Please design the top of a school charging cart. Children will lean on it and brush past its edges.

It covers a body 560 mm wide and 375 mm deep and must end flush with the outer faces on all four sides. The upper edges of the walls and posts, 1.2 mm sheet, end 16 mm below the finished top surface. An inner partition has a 15 mm flange that touches the underside, 1.2 mm below that surface.

A charging rail of about 1 kg hangs flat against the underside. From the front left corner, to the right and to the rear, its M4 fixings are at (89, 87), (111, 169), (301, 169), (491, 169) and (513, 61.4). The upper surface must stay free of bolt heads. One is needed per cart, 1,000 a year.

A shallow pan suits this job: its skirts reach down to the walls and stiffen the sheet. I make it of 1.2 mm DC01, laser cut, folded, welded to the body and powder coated.

The skirts are 16 mm deep, so they meet the walls' upper edges in line and the seam can be dressed flush. Five 4 mm holes, one at each given point, take studs pressed in flush, with no heads above.

The bends are made over a round-nosed punch with an inside radius of 4 mm. That gives 5.2 mm outside, a softer edge for arms and hips than a normal tight bend. The skirts meet at the corners, where the remaining gap is filled with weld and dressed.

The thickness matches the walls, which suits the edge welds, and puts the underside where the partition's flange expects it.

The model, in CadQuery:

```python
"""Top."""

import cadquery as cq

T, BEND_R = 1.2, 1.2
STUD_D = 4
WIDTH = 560
DEPTH = 375
TOP_H = 16
TOP_R = 4
SHELF_Y = 48
RAIL_X = 98
RAIL_L = 406
RAIL_Y = SHELF_Y + 2
RAIL_D = 110
EAR_Y = (RAIL_Y + 37, RAIL_Y + BEND_R + T + 9)
EAR_STUD = 9
RAIL_STUDS = [(RAIL_X - EAR_STUD, EAR_Y[0]), *[(RAIL_X + RAIL_L / 2 + dx, RAIL_Y + RAIL_D + EAR_STUD) for dx in (-190, 0, 190)], (RAIL_X + RAIL_L + EAR_STUD, EAR_Y[1])]


def folded(plane, across, t=T, r=TOP_R):
    """The section of a folded sheet."""
    outer = r + t
    return (
        plane.moveTo(0, -TOP_H)
        .vLineTo(-outer)
        .tangentArcPoint((outer, 0), relative=False)
        .hLineTo(across - outer)
        .tangentArcPoint((across, -outer), relative=False)
        .vLineTo(-TOP_H)
        .hLineTo(across - t)
        .vLineTo(-outer)
        .tangentArcPoint((across - outer, -t), relative=False)
        .hLineTo(outer)
        .tangentArcPoint((t, -outer), relative=False)
        .vLineTo(-TOP_H)
        .close()
    )


def front(y):
    """A sketch plane at y whose axes are x and z; it faces the viewer."""
    return cq.Workplane("XZ", origin=(0, y, 0))


corner = TOP_R + T
top = folded(front(DEPTH - corner), WIDTH).extrude(DEPTH - 2 * corner)
top = top.union(folded(cq.Workplane("YZ", origin=(corner, 0, 0)), DEPTH).extrude(WIDTH - 2 * corner))

# the skirts meet at the corners; the weld that fills each corner is left out
skirt_plane = cq.Workplane("XY", origin=(WIDTH / 2, DEPTH / 2, -TOP_H))
long_skirts = skirt_plane.rarray(1, DEPTH - T, 1, 2).rect(WIDTH - 2 * T, T).extrude(TOP_H - corner)
side_skirts = skirt_plane.rarray(WIDTH - T, 1, 2, 1).rect(T, DEPTH - 2 * T - 0.6).extrude(TOP_H - corner)
top = top.union(long_skirts).union(side_skirts)

top = top.faces(">Z").workplane(origin=(0, 0, 0)).pushPoints(RAIL_STUDS).hole(STUD_D)

result = top
```
